We want a wheel for a 13 × 5.00-6 tyre with an inner tube, on a robot that works among broken glass. Crews must be able to change the tyre with spanners alone, so the wheel splits at its middle into two equal pieces. You are designing that piece. Eight go on each robot, 800 a year.

Zero is the tyre's middle plane. The bead seat is 152.4 mm across, and the TR13 valve needs an 11.5 mm hole. The hub has a 44 mm spigot and four M8 threads on a 72 mm circle; its flange is 92 across and lies against the inner piece. A moving track runs 72 mm inboard of zero.

Each wheel carries up to 1,080 N and 160 N·m, and hits kerbs. It stands in mud and water.

Two equal dishes, back to back, let the tyre go on without levers. With the hub's 44 mm spigot, changing it with spanners alone would be missed, though: the latch pressed into the hub has a 52 mm flange that won't pass a 44.4 mm centre hole, so it would have to be pressed out first. The centre hole is therefore 53 mm, and the hub's designer is asked for a spigot of 52.6 mm, which still leaves room for a socket 19 mm across on the screws' heads. The outer dish then passes over the latch with its lever raised, and 5 mm of steel is left beside the screw holes. Each is spun over a mandrel from DC01, which is soft enough to form the bead seat and the flared lip in one piece. At 800 a year a mandrel is enough, and press dies aren't needed.

The wall is 2.5 mm, so the two dishes make 5 mm where they meet the hub. Each is 56 mm deep, which leaves 16 mm to the track. The outside of the dish forms the 152.4 mm seat, and the lip rises to about 177 mm across.

The 53 mm centre hole centres it on the 52.6 mm spigot. On a 44 mm spigot only the screws would place it, with 0.5 mm of play each way, so no dish is made before the hub's spigot has grown. Four 9 mm holes take the hub's screws, at 160 / (4 × 0.036) = 1.1 kN each. Six more on a 112 mm circle clamp the halves together nearer the beads, outside the hub's flange, where nuts have room. Air in the tyre pushes the halves apart and can throw them at whoever undoes the last nuts or screws. So every dish carries a painted warning to let the air out before any screw or nut is loosened, the hub's four screws included, as they hold both halves too. It runs round the inside wall in 8 mm letters, between valve hole and lip, and is seen from the screws' side and from the nuts'.

Every piece gets the valve hole, so one pattern serves both sides. Only one of a wheel's two holes takes a valve, though. The other is left open, and the tube would bulge into it and chafe on its edge, so a flat-headed rubber plug for an 11.5 mm hole closes it. It goes in before the tube, which then presses on its head. That takes four plugs a robot, 400 a year. Paint protects the steel.

The model, in build123d, without the rubber plug and the painted warning, which don't change the dish's shape:

```python
"""Rim half."""

import math
from build123d import *

RIM_T = 2.5
RIM_PCD = 72
RIM_SEAM_PCD = 112
HUB_D = 52.6  # the hub's spigot, so wide that the dish passes the latch's flange of 52
VALVE_D = 11.5  # rim hole of a TR13 valve; a rubber plug closes the one without a valve
CLEAR = {3: 3.4, 4: 4.5, 5: 5.5, 6: 6.6, 8: 9, 10: 11}
CUT = Mode.SUBTRACT
X = Vector(1, 0, 0)
Z = Vector(0, 0, 1)


def polar(r, angle, z=0):
    return (r * math.cos(math.radians(angle)), r * math.sin(math.radians(angle)), z)


def circle(pcd, count, z=0, start=0):
    return [polar(pcd / 2, start + 360 * k / count, z) for k in range(count)]


def rounded(*corners):
    """A face through corners (x, y) or (x, y, radius)."""
    ends = []
    for before, here, after in zip(corners[-1:] + corners[:-1], corners, corners[1:] + corners[:1]):
        p, r = Vector(*here[:2]), here[2] if len(here) > 2 else 0
        a, b = (Vector(*before[:2]) - p).normalized(), (Vector(*after[:2]) - p).normalized()
        half = math.radians(a.get_angle(b)) / 2
        ends.append((p + a * (r / math.tan(half)), p + (a + b).normalized() * (r / math.sin(half) - r), p + b * (r / math.tan(half))) if r else (p,))
    edges = []
    for here, after in zip(ends, ends[1:] + ends[:1]):
        if len(here) == 3:
            edges.append(Edge.make_three_point_arc(*here))
        if (after[0] - here[-1]).length > 1e-6:
            edges.append(Edge.make_line(here[-1], after[0]))
    return Face(Wire(edges))


def spun(outline, edge=0.5):
    """A solid of revolution about Z, from an anticlockwise outline (diameter, z[, chamfer]); square outer corners get a chamfer."""
    points = []
    for before, here, after in zip(outline[-1:] + outline[:-1], outline, outline[1:] + outline[:1]):
        p, size = Vector(here[0] / 2, here[1]), here[2] if len(here) > 2 else edge
        a, b = Vector(before[0] / 2, before[1]) - p, Vector(after[0] / 2, after[1]) - p
        size = min(size, 0.4 * a.length, 0.4 * b.length) if here[0] and abs(a.dot(b)) < 1e-6 and b.cross(a).Z > 0 else 0
        points += [p + a.normalized() * size, p + b.normalized() * size] if size else [p]
    return Solid.revolve(Face(Wire.make_polygon([(p.X, 0, p.Y) for p in points])), 360, Axis.Z)


def holes(d, spots, way, depth, mouth=0):
    """Holes into the face that looks along way; mouth is the diameter of a 90 degree countersink or lead-in."""
    top = ((d, (d - mouth) / 2), (mouth, 0)) if mouth else ((d, 0),)
    tool = spun(((0, -depth), (d, -depth), *top, (0, 0)), 0)
    add([Plane(p, z_dir=way) * tool for p in spots], mode=CUT)


def cleared(m, spots, way, depth):
    holes(CLEAR[m], spots, way, depth)


RIM_LINE = ((0, RIM_T), (73.7, RIM_T, 8), (73.7, 52, 7.5), (88, 56))  # the dish's inside: r, z, radius
VALVE_Z, RIM_BOLTS, RIM_SEAM_BOLTS = 26, circle(RIM_PCD, 4, 0, 45), circle(RIM_SEAM_PCD, 6, 0, 30)

(r0, z0), (r1, _, heel), (_, z1, lip), (r2, z2) = RIM_LINE
slope = math.atan2(z2 - z1, r2 - r1)
under = (r2 + RIM_T * math.sin(slope), z2 - RIM_T * math.cos(slope))
corner = (r1 + RIM_T, under[1] - (under[0] - r1 - RIM_T) * math.tan(slope), lip - RIM_T)
with BuildPart() as rim:
    revolve(Plane.XZ * rounded((HUB_D / 2 + 0.2, 0), (r1 + RIM_T, 0, heel + RIM_T), corner, under, *RIM_LINE[:0:-1], (HUB_D / 2 + 0.2, z0)), Axis.Z)  # 6 inch bead seat
    cleared(8, RIM_BOLTS + RIM_SEAM_BOLTS, -Z, RIM_T)
    holes(VALVE_D, [(r1 + 2 * RIM_T, 0, VALVE_Z)], X, 3 * RIM_T)

result = rim.part  # the warning to let the air out is painted round its inside wall
```
